- This part holds a mounting flange on the round nose of a welding-gun actuator and fixes the angle at which the flange stands.
- Datum: the nose's 47 mm shoulder; distances run forward from it.
- Nose: plain 40 mm diameter from 0 to 4.7 mm, then an M42 x 1 male thread up to 10 mm.
- Flange: a 72 mm disc with two flats 56 mm apart, its rear face at 10 mm. Two M4 screws hold it, at (-20, -20) and (20, 20) mm from the axis.
- It only steadies the nose; the 13 kN weld thrust goes elsewhere. The robot shakes it constantly.
- It must stay inside the flange's outline as seen from the front.
- Yearly need: 400.

Shaking, not thrust, is the danger here, so the nut needs a lock more than strength. It is milled from 6061 plate and threaded on the lathe.

The blank is 54 mm square with its corners turned to 65 mm. That stays inside the flange, gives flats for a spanner, and leaves metal in the corners for the two M4 threads, which sit 28.3 mm from the axis.

The M42 thread is 5.3 mm long, as on the nose. Behind it a 42.6 mm counterbore clears the thread and surrounds the plain 40 mm neck. Four M3 set screws, 2.5 mm from the rear face, press on that neck. They hold the flange at any angle and leave the thread unmarked, so the nut can still be unscrewed.

CAD program (FreeCAD, mm):

```python
"""Neck nut. z = 0 is its front face, against the flange; z runs to the rear, and the nose's shoulder is at z = 10."""

import FreeCAD as App
import Part
from FreeCAD import Vector

NECK_NUT_L = 10
NECK_NUT_FLATS = 54
NECK_NUT_D = 65
NECK_THREAD = 42
NECK_RELIEF_L = 4.7
NECK_COUNTERBORE = NECK_THREAD + 0.6
NECK_SCREW_Z = 7.5
FLANGE_SCREWS = [(-20, -20), (20, 20)]


nut = Part.makeBox(
    NECK_NUT_FLATS, NECK_NUT_FLATS, NECK_NUT_L, Vector(-NECK_NUT_FLATS / 2, -NECK_NUT_FLATS / 2, 0)
)
nut = nut.common(Part.makeCylinder(NECK_NUT_D / 2, NECK_NUT_L))
nut = nut.cut(Part.makeCylinder(NECK_THREAD / 2, NECK_NUT_L))
nut = nut.cut(Part.makeCylinder(NECK_COUNTERBORE / 2, NECK_RELIEF_L, Vector(0, 0, NECK_NUT_L - NECK_RELIEF_L)))
for x, y in FLANGE_SCREWS:
    nut = nut.cut(Part.makeCylinder(4 / 2, NECK_NUT_L, Vector(x, y, 0)))
for direction in (Vector(1, 0, 0), Vector(0, 1, 0)):
    start = Vector(0, 0, NECK_SCREW_Z) - direction * (NECK_NUT_D / 2)
    nut = nut.cut(Part.makeCylinder(3 / 2, NECK_NUT_D, start, direction))

result = nut.removeSplitter()
Part.show(result)
```
